Inside a small reversing switch, a moving spring contact has to join a fixed motor contact to one battery pole. It rides on a plastic lever that tilts 28° each way.

Take the middle of its seat on the lever as origin. The seat is a groove 2.8 mm wide with a hole for a 1.2 mm rivet. The fixed contacts all lie in one plane, 2.15 mm above the seat. The part must touch them at two points, 5.6 mm either side of the rivet, with about 1 N at each. The lever's pivot lies 3.7 mm to the side of the rivet. With the lever upright, the motor contact's edge runs along the strip, 3 mm from the pivot, and the poles' round 4.8 mm heads stand 8.2 mm either side of the pivot. Between motor contact and pole the strip crosses a bare plastic-backed gap with 0.4 mm thick metal edges, so it must not catch.

The current is 0.6 A in use and 2.1 A with the motor stalled. It should not have to pass through the rivet. Rooms are dry. We use 100,000 a year.

One symmetrical strip does it: the current runs from crown to crown through the metal itself. The strip is hard-rolled 301 stainless, 0.12 mm thick and 2.6 wide, and nickel-plated, because the oxide on bare stainless makes a poor contact at 1 N. Over the 12.1 mm of strip from crown to crown that is about 28 mΩ, a loss of 0.06 V at 2.1 A.

From a short flat at the rivet each arm rises to a crown with a 0.6 mm inner radius, then turns down by 55° at the tip. The rounded crown and falling tip keep the strip's cut end off the contacts. The lever carries the crowns more sideways than lengthwise, so it is the strip's width that takes them over the gap: one side of a crown reaches the pole's head at about 14° of tilt, and the other leaves the motor contact only at 18°. The long edges lead, so the strip is ordered with deburred edges.

Each arm is formed about 0.5 mm higher than it sits. Over the 4.3 mm free length this gives a little over 1 N at 0.5% strain, which needs full-hard strip.

The 1.3 mm hole takes the rivet, and the groove stops the strip turning. It is pierced and cut from strip of its own width, so both long edges come finished.

CAD program (OpenSCAD, mm):

```openscad
// Wiper. A bow whose two crowns bridge a motor contact and a pole. Origin under the rivet hole, x along the leaf.

$fn = 96;
eps = 0.01;

HOLDER_FROM = 7;
LEVER_X = [2.8, 4.8];
WIPER_T = 0.12;
WIPER_W = 2.6;
WIPER_BED = 0.35;
WIPER_REACH = 5.6;
WIPER_FLAT = 1.3;
WIPER_TURN = 55;
WIPER_TIP = 0.3;
WIPER_R = 0.6;
CONTACT_T = 0.4;
WIPER_RIVET_D = 1.2;

WIPER_X = LEVER_X[1] - WIPER_BED;
CONTACT_X = HOLDER_FROM - CONTACT_T;
bends = 2 * WIPER_R + WIPER_T;

function step(point, length, angle) = point + length * [cos(angle), sin(angle)];

// One edge of a bent strip, after its first point; side is the distance to the left of the way.
function strip_edge(point, heading, moves, side, thickness, radius, i = 0) =
    i == len(moves) ? [] :
    let (
        bend = moves[i][1],
        right = step(point, moves[i][0], heading),
        reach = bend > 0 ? radius + thickness : -radius,
        centre = step(right, reach, heading + 90),
        n = ceil($fn * abs(bend) / 360),
        edge = [for (k = [0:n]) step(centre, reach - side, heading - 90 + (n == 0 ? 0 : bend * k / n))]
    )
    concat(edge, strip_edge(step(centre, reach, heading - 90 + bend), heading + bend,
                            moves, side, thickness, radius, i + 1));

// Section of a bent strip that lies to the left of its way: moves are [straight length, bend after it].
module strip_section(start, heading, moves, thickness, radius) {
    lower = strip_edge(start, heading, moves, 0, thickness, radius);
    upper = strip_edge(start, heading, moves, thickness, thickness, radius);
    polygon(concat(
        [start],
        lower,
        [for (i = [len(upper) - 1:-1:0]) upper[i]],
        [step(start, thickness, heading + 90)]
    ));
}

function ramp(a) = (WIPER_REACH - WIPER_FLAT - bends * sin(a)) / cos(a);

function crown_height(a) = bends * (1 - cos(a)) + ramp(a) * sin(a) + WIPER_T;

// The slope that lifts the crown to a height.
function solve_rise(height, low, high, n = 40) =
    let (middle = (low + high) / 2)
    n == 0 ? low :
    crown_height(middle) < height ? solve_rise(height, middle, high, n - 1)
                                  : solve_rise(height, low, middle, n - 1);

// From the wiper's middle to one tip, with the crown on its contact.
rise = solve_rise(CONTACT_X - WIPER_X, 0, 57);
wiper_moves = [[WIPER_FLAT, rise], [ramp(rise), -WIPER_TURN], [WIPER_TIP, 0]];

module wiper() {
    difference() {
        rotate([90, 0, 0])
            linear_extrude(height = WIPER_W, center = true)
                for (side = [0, 1])
                    mirror([side, 0])
                        strip_section([0, 0], 0, wiper_moves, WIPER_T, WIPER_R);
        translate([0, 0, -eps])
            cylinder(d = WIPER_RIVET_D + 0.1, h = WIPER_T + 2 * eps);
    }
}

wiper();
```
